A serving robot wears a long fishtail dress, and this is the front of its skirt, from 30 mm above the floor to the waist. The styled outline has half widths of 264 mm at the hem, 269 at 90 mm height, 123 at 390, 166 at 630 and 108 at 870, nearly round in plan but flatter at the waist. It meets an equal rear half at the sides, and its top must slide 10 mm up inside a bodice whose lower edge is at 965.

Four range probes in 19 mm sleeves look out at 478 mm height, 21 and 63 degrees either side of straight ahead. An 18 mm sensor sits in the middle at 351, and a 78 mm loudspeaker plays through the front at 866. The skirt carries only itself and the knocks of passing chairs, at 0 to 40 °C. 200 are needed a year.

A shell almost a metre tall, at 200 a year, suits vacuum forming: ABS, with a wall of 3 mm, painted. The tool pulls straight ahead, so narrow knees and waist are no undercuts as long as the seam lies at the widest line of every section. I give the sides 2 degrees of draft there. The rear half has the same shape, so one tool makes both.

The draw is about 270 mm deep at the hem, and the flanks will come out thinner than the middle. Round the hem the sheet stretches from 528 to 829 mm, 1.57 times, so 3 mm sheet would end at 1.9 mm on average. It must start at 5 mm, which leaves 3.2 mm there. Knees and waist stretch less and come out thicker. So the top 20 mm are dressed down to 3 mm on the outside, to keep their 1.2 mm of play in the bodice, and round the probe holes the wall is thinned to 3 mm from inside, so that the sleeves snap in behind it. Each half stops 0.15 mm short of the parting plane, so that the two don't fight when they are bonded.

The top runs to 975 mm, which gives the 10 mm lap. Probe and sensor holes are drilled square to the surface. The loudspeaker gets 61 holes of 4 mm, too small for fingers: one in the middle, and rings of 6, 12, 18 and 24 at 7.5, 15, 22.5 and 30 mm radius. They open 767 mm², 23% of a cone of about 65 mm, and all lie ahead of it. Even if the wall stayed 5 mm thick here, a hole with the air that moves at its ends would act as 5 + 0.85 x 4 = 8.4 mm long, and the grille would load the sound like 8.4 / 0.23 = 37 mm of air. That takes about 3 dB off speech at 3 kHz, which leaves it clear. Only 19 holes, one in the middle and two rings of 26 and 48 mm radius, would open 239 mm², or 7%, and take over 10 dB; their outer ring would lie beyond the loudspeaker's edge. The model below still has an even wall of 3 mm, without the thicker knees and waist or the thinning at the top and round the probe holes.

The model, in FreeCAD:

```python
"""Skirt front."""

import math
import FreeCAD as App
import Part
from FreeCAD import Vector

WALL = 3
SEAM = 0.15  # each half stops this short of the parting plane
DRAFT = 2
HEM = 30
CUFF = 965
WAIST_LAP = 10  # the skirt's top slides in the bodice with 1.2 of play or more; 4 of travel each way take up the scatter of shells and frame, and 0 to 40 C
SKIRT_ROWS = [  # height, half width, half depth, half width of the flat ahead and behind
    (-30, 244, 244, 0), (30, 264, 264, 0), (90, 269, 269, 0), (150, 247, 247, 0), (210, 207, 207, 0), (270, 164, 164, 0), (330, 135, 135, 0),
    (390, 123, 123, 0), (450, 127, 127, 0), (510, 141, 141, 0), (570, 157, 157, 0), (630, 166, 165, 0), (690, 163, 160, 0), (750, 147, 141, 0),
    (810, 124, 117, 0), (870, 108, 98, 2), (930, 115, 91, 17), (990, 124, 89, 38), (1050, 130, 89, 55)]
PROBE_Z, PROBE_ANGLES, PROBE_HOLE = 478, (-63, -21, 21, 63), 19
PORT_Z, PORT_HOLE = 351, 18
GRILLE_Z, GRILLE_RINGS, GRILLE_HOLE = 866, ((0, 1), (7.5, 6), (15, 12), (22.5, 18), (30, 24)), 4  # rings: radius, holes; all ahead of the loudspeaker's cone


def sin(angle):
    return math.sin(math.radians(angle))


def cos(angle):
    return math.cos(math.radians(angle))


def block(x0, x1, y0, y1, z0, z1):
    return Part.makeBox(x1 - x0, y1 - y0, z1 - z0, Vector(x0, y0, z0))


def blend(points, t):
    """The place at t (0 at the first point, 1 at the next) on the fair curve that these points steer."""
    i = min(int(t), len(points) - 2)
    f, b, c = t - i, points[i], points[i + 1]
    a = points[i - 1] if i else [2 * p - q for p, q in zip(b, c)]
    d = points[i + 2] if i + 2 < len(points) else [2 * q - p for p, q in zip(b, c)]
    weights = ((1 - f) ** 3, 4 - 6 * f * f + 3 * f ** 3, 1 + 3 * f + 3 * f * f - 3 * f ** 3, f ** 3)
    return tuple(sum(w * v for w, v in zip(weights, values)) / 6 for values in zip(a, b, c, d))


def faired(points, steps):
    return [blend(points, k / steps) for k in range((len(points) - 1) * steps + 1)]


def steering(rows):
    """The points that steer a fair curve through these rows."""
    points = list(rows)
    for _ in range(30):
        points = [tuple(p + want - have for p, want, have in zip(points[k], row, blend(points, k))) for k, row in enumerate(rows)]
    return points


def oval(angle, flat):
    """A point of half an oval, 2 wide and 1 deep, that is drafted at both ends; the angle runs from its middle."""
    across = sin(angle) / cos(DRAFT)
    round_ = max(abs(across) - flat, 0) / (1 - flat) * cos(DRAFT)
    return across, (math.sqrt(1 - round_ ** 2) - sin(DRAFT)) / (1 - sin(DRAFT))


def arch(x0, z0, x1, z1, depth, flat=0, steps=24):
    """Half an oval toward -y, whose ends run on past the parting plane."""
    step = (180 - 2 * DRAFT) / steps
    past = math.radians(step)
    turns = [(-1 - past * sin(DRAFT), -past), *(oval(DRAFT - 90 + k * step, flat) for k in range(steps + 1)), (1 + past * sin(DRAFT), -past)]
    return [((x0 + x1 + u * (x1 - x0)) / 2, -depth * v, (z0 + z1 + u * (z1 - z0)) / 2) for u, v in turns]


def lofted(grid, inset):
    """The solid behind a grid of sections that arch toward -y, moved in by inset."""
    grid, wires = [[Vector(*p) for p in row] for row in grid], []
    for i, row in enumerate(grid):
        before, after, points = grid[max(i - 1, 0)], grid[min(i + 1, len(grid) - 1)], []
        for k, point in enumerate(row):
            inward = (after[k] - before[k]).cross(row[min(k + 1, len(row) - 1)] - row[max(k - 1, 0)])
            inward.normalize()
            if i in (0, len(grid) - 1):  # the end sections stay flat
                across = (row[-1] - row[0]).cross(Vector(0, 1, 0))
                across.normalize()
                inward = inward - across * inward.dot(across)
                inward = inward * (1 / inward.dot(inward))
            points.append(point + inward * inset)
        curve = Part.BSplineCurve()
        curve.interpolate(Points=points, Parameters=[float(k) for k in range(len(points))])
        wires.append(Part.Wire([curve.toShape(), Part.makeLine(points[-1], points[0])]))
    return Part.makeLoft(wires, True, False, False, 8)


SKIRT_CURVE = steering(SKIRT_ROWS)


def skirt_body(inset=0):
    """A half of the skirt, facing -y; front and back come off one tool."""
    return lofted([arch(-a, z, a, z, b, max(flat, 0) / a) for z, a, b, flat in faired(SKIRT_CURVE, 3)[1:-2]], inset)


def skirt_point(z, angle):
    _, a, b, flat = blend(SKIRT_CURVE, (z - SKIRT_ROWS[0][0]) / (SKIRT_ROWS[1][0] - SKIRT_ROWS[0][0]))
    u, v = oval(angle, max(flat, 0) / a)
    return Vector(a * u, -b * v, z)


def skirt_spot(z, angle):
    """A point on the outside of the skirt's half and the direction out; the angle runs from the middle toward +x."""
    around = skirt_point(z, angle + 0.1) - skirt_point(z, angle - 0.1)
    out = around.cross(skirt_point(z + 1, angle) - skirt_point(z - 1, angle))
    out.normalize()
    return skirt_point(z, angle), out


def grille():
    """The belly's sound holes, as x and z."""
    return [(r * sin(360 * k / n), GRILLE_Z + r * cos(360 * k / n)) for r, n in GRILLE_RINGS for k in range(n)]


FRONT_HOLES = [*((skirt_spot(PROBE_Z, a), PROBE_HOLE) for a in PROBE_ANGLES), (skirt_spot(PORT_Z, 0), PORT_HOLE),
               *((skirt_spot(z, math.degrees(math.asin(x / skirt_point(z, 90 - DRAFT).x))), GRILLE_HOLE) for x, z in grille())]


def holes(diameter, places, depth):
    """Drills for these places, along their direction and through on both sides."""
    return [Part.makeCylinder(diameter / 2, depth, point - out * (depth / 2), out) for point, out in places]


def skirt_half():
    return skirt_body().common(block(-300, 300, -300, -SEAM, HEM, CUFF + WAIST_LAP)).cut(skirt_body(WALL))


skirt = skirt_half()
for size in (PROBE_HOLE, PORT_HOLE, GRILLE_HOLE):
    skirt = skirt.cut(holes(size, [spot for spot, d in FRONT_HOLES if d == size], depth=20))

result = skirt
Part.show(result)
```
